A greased pair of spur gears in the side of a robot's wrist needs a lid that keeps grease in and weld spatter out. On the joint face, with the upper gear's axis as origin, the gears' tips reach radii of 72 mm at the origin and 52 mm round a point 120 below. They stand up to 4 mm out of the face, and their screw heads 11. The housing's rim follows radii of 98 and 74 mm round the same centres, with M6 threads at (±44, 75), (±87, 0), (±70, −85) and (±56, −152). Grease goes in and out through two M8 plugs, 8 mm long. It works at 0 to 45 °C; 1,500 are needed a year.

The lid moves with the wrist, so I want it light, and its rounded shape suits a simple sand casting in A356. It is cast with the hollow up and then faced on the joint. The outline follows the housing's rim and draws in by 1.5 mm towards the top, which lets the pattern out.

The hollow has radii of 77 and 56 mm, 5 and 4 mm outside the teeth. It is 26 mm deep, which passes the screw heads with 15 to spare. The roof above it is 10 mm thick, so each M8 plug finds its full thread there without a boss.

That leaves a broad rim, about 20 mm wide, as the sealing face. It has no groove for an O-ring, so the lid goes on with liquid gasket. The eight screws pass through it. Their heads sink 18 mm into the 36 mm height, which allows short M6 screws and keeps the heads out of the spatter. The top edge is rounded by 12 mm.

The model, in OpenSCAD:

```openscad
// Cheek cover.

$fn = 96;
eps = 0.01;

STOCK = 3;  // machining stock on castings
CLEAR_M6 = 6.6;  // ISO 273 medium

PLUG_D = 8;
SPUR_MODULE = 2;
SPUR_TEETH = [70, 50];
DROP = -SPUR_MODULE * (SPUR_TEETH[0] + SPUR_TEETH[1]) / 2;
CHEEK_ROUNDS = [[0, 0, 98], [0, DROP, 74]];
ROOM_ROUNDS = [[0, 0, 77], [0, DROP, 56]];
CHEEK_SCREWS = [for (p = [[44, 75], [87, 0], [70, -85], [56, -152]], s = [1, -1]) [s * p[0], p[1]]];
CHEEK_TOP = 36;
CHEEK_PLUGS = [[30, -20], [-30, -70]];
CHEEK_HEADS = 18;
HEAD_D = 11;
PLUG_DEPTH = 10;

TAPER = 1.5;  // draft of the outer wall, from the raw foot to the top
EDGE_R = 12;
EDGE_STEPS = 16;
ROUND_FN = 192;

draft = atan(TAPER / (CHEEK_TOP + STOCK));

function skin_grow(z) = -(z + STOCK) * tan(draft);

// Wraps turned rounds; the profile is a list of [grow, z] from the foot to the top.
module wrap(rounds, profile) {
    hull()
        for (c = rounds)
            translate([c[0], c[1], 0])
                rotate_extrude($fn = ROUND_FN)
                    polygon(concat(
                        [[0, profile[0][1]]],
                        [for (p = profile) [c[2] + p[0], p[1]]],
                        [[0, profile[len(profile) - 1][1]]]
                    ));
}

module cheek_cover_skin() {
    edge_z = CHEEK_TOP - EDGE_R;
    edge_grow = skin_grow(edge_z) - EDGE_R / cos(draft);
    wrap(CHEEK_ROUNDS, concat(
        [[skin_grow(0), 0]],
        [for (k = [0 : EDGE_STEPS])
            let (t = draft + (90 - draft) * k / EDGE_STEPS)
            [edge_grow + EDGE_R * cos(t), edge_z + EDGE_R * sin(t)]]
    ));
}

module cheek_cover_room() {
    wrap(ROOM_ROUNDS, [[0, -STOCK], [-1, CHEEK_TOP - 15], [-6, CHEEK_TOP - 10]]);
}

module cheek_cover_cuts() {
    for (p = CHEEK_PLUGS)
        translate([p[0], p[1], CHEEK_TOP - PLUG_DEPTH - eps])
            cylinder(d = PLUG_D, h = PLUG_DEPTH + 2 * eps);

    for (p = CHEEK_SCREWS)
        translate([p[0], p[1], 0]) {
            translate([0, 0, -eps])
                cylinder(d = CLEAR_M6, h = CHEEK_TOP + 2 * eps);
            translate([0, 0, CHEEK_HEADS])
                cylinder(d = HEAD_D, h = CHEEK_TOP - CHEEK_HEADS + eps);
        }
}

difference() {
    cheek_cover_skin();
    cheek_cover_room();
    cheek_cover_cuts();
}
```
